A clear casting box for gels needs its right wall. Two spring clamps hook into this wall and pull a front plate against a sealing cord. Datum: inner face, front edge, underside.

- Cemented to the inner face: a floor 22 thick and 80 deep, and behind it a back 6 thick. The rim is at 183.
- Cord groove 4.2 wide and 2.8 deep in the front edge, centred 6.5 from the inner face. It turns into the floor at height 17.5 with a 6.5 radius. The mouth has a 0.5 mm chamfer.
- Clamp jaws 44 high, centred at heights 50 and 141, reach in to 6 mm from the inner face. Their lips, 2 wide and 40 long, pull forwards with 42 N, 5.5 behind the front edge.
- Pinched, a lip moves back 1.8 mm and the jaw reaches 12 behind the front edge. Unpinched, it must not slide off.
- Other clamp parts begin 12.9 from the inner face.
- 500 a year; water, detergent, 45 °C.

Sheet of 12 mm stays clear of the clamps and is thick enough for a blind slot. Cast acrylic is clear and takes solvent cement.

Each jaw gets a round-ended slot 62 long, 7 wide and 7 deep, which leaves 5 mm of wall to the liquid. The slot runs to 13.3 mm behind the front edge, so the pinched jaw has 1.3 to spare. In its inner 4 mm the front wall is undercut by 0.8. The lip drops in there, and the 3 mm rim outside it stops the clamp from sliding off. The lip's 1.8 mm of lift clears that rim.

The thinnest place is the 2.7 mm between undercut and cord groove. With 42 N acting 2 mm from the slot's floor, over 40 mm, the stress there is 1.7 MPa.

Slots and outline are milled from the outer face, the undercut with a T-slot cutter. The front edge is skimmed and grooved together with the floor after cementing.

The model, in OpenSCAD:

```openscad
// Right side.

$fn = 96;

PLATE_H = 160;
PLATE_PLAY = 1;
ROOM_D = 80;  // ten sandwiches of 1/8 inch glass with 1.5 spacers are 78.5 deep
ROOM_H = PLATE_H + PLATE_PLAY;
SIDE_T = 12;
BACK_T = 6;
FLOOR_T = 22;
DEPTH = ROOM_D + BACK_T;
HEIGHT = FLOOR_T + ROOM_H;
LEAD_IN = 0.5;  // round the mouth, for the glass
GROOVE_W = 4.2;  // the groove grips the cord, which is squeezed 27% on a stack and 38% at the rim
GROOVE_DEPTH = 2.8;
CORD_OUT = 6.5;
CORD_DOWN = 4.5;
LIP_Y = 5;
SEAT_PITCH = 91;
SEAT_DEPTH = 7;
SEAT_Z = [for (way = [1, -1]) HEIGHT / 2 + way * SEAT_PITCH / 2];
CLAMP_Y = 0.5;
CATCH_W = 4;  // grooves in the face plate and the sides that keep the jaws' lips
CATCH_DEPTH = 0.8;
SLOT_L = 62;
SLOT_W = 7;
UNDERCUT_W = 6;
SLOT_Y = CLAMP_Y + LIP_Y + CATCH_DEPTH + SLOT_W / 2;
UNDERCUT_Y = CLAMP_Y + LIP_Y + UNDERCUT_W / 2;
eps = 0.01;

// The area inside the gasket's line on the front face, grown by a distance.
module cord_area(grow) {
    offset(r = CORD_OUT + grow)
        translate([-SIDE_T, FLOOR_T - CORD_DOWN + CORD_OUT])
            square([SIDE_T, HEIGHT]);
}

module cord_groove() {
    rotate([90, 0, 0])
        linear_extrude(2 * GROOVE_DEPTH, center = true)
            difference() {
                cord_area(GROOVE_W / 2);
                cord_area(-GROOVE_W / 2);
            }
}

// A 45 degree bevel along the chamber's opening, mitred at its lower corner.
module lead_in() {
    top = HEIGHT + SIDE_T;
    w = SIDE_T + LEAD_IN + eps;
    h = top - FLOOR_T + LEAD_IN + eps;
    depth = 2 * LEAD_IN + eps;
    translate([-SIDE_T, -eps, top])
        rotate([-90, 0, 0])
            linear_extrude(depth, scale = [1 - depth / w, 1 - depth / h])
                square([w, h]);
}

// An upright slot, by the distance between its end centres.
module slot(length, width) {
    hull()
        for (way = [1, -1])
            translate([0, way * length / 2])
                circle(d = width);
}

difference() {
    cube([SIDE_T, DEPTH, HEIGHT]);
    cord_groove();
    lead_in();
    for (z = SEAT_Z) {
        // slots for the rear jaws
        translate([SIDE_T - SEAT_DEPTH, SLOT_Y, z])
            rotate([90, 0, 90])
                linear_extrude(SEAT_DEPTH + eps)
                    slot(SLOT_L - SLOT_W, SLOT_W);
        // undercuts for their lips
        translate([SIDE_T - SEAT_DEPTH, UNDERCUT_Y, z])
            rotate([90, 0, 90])
                linear_extrude(CATCH_W)
                    slot(SLOT_L - SLOT_W, UNDERCUT_W);
    }
}
```
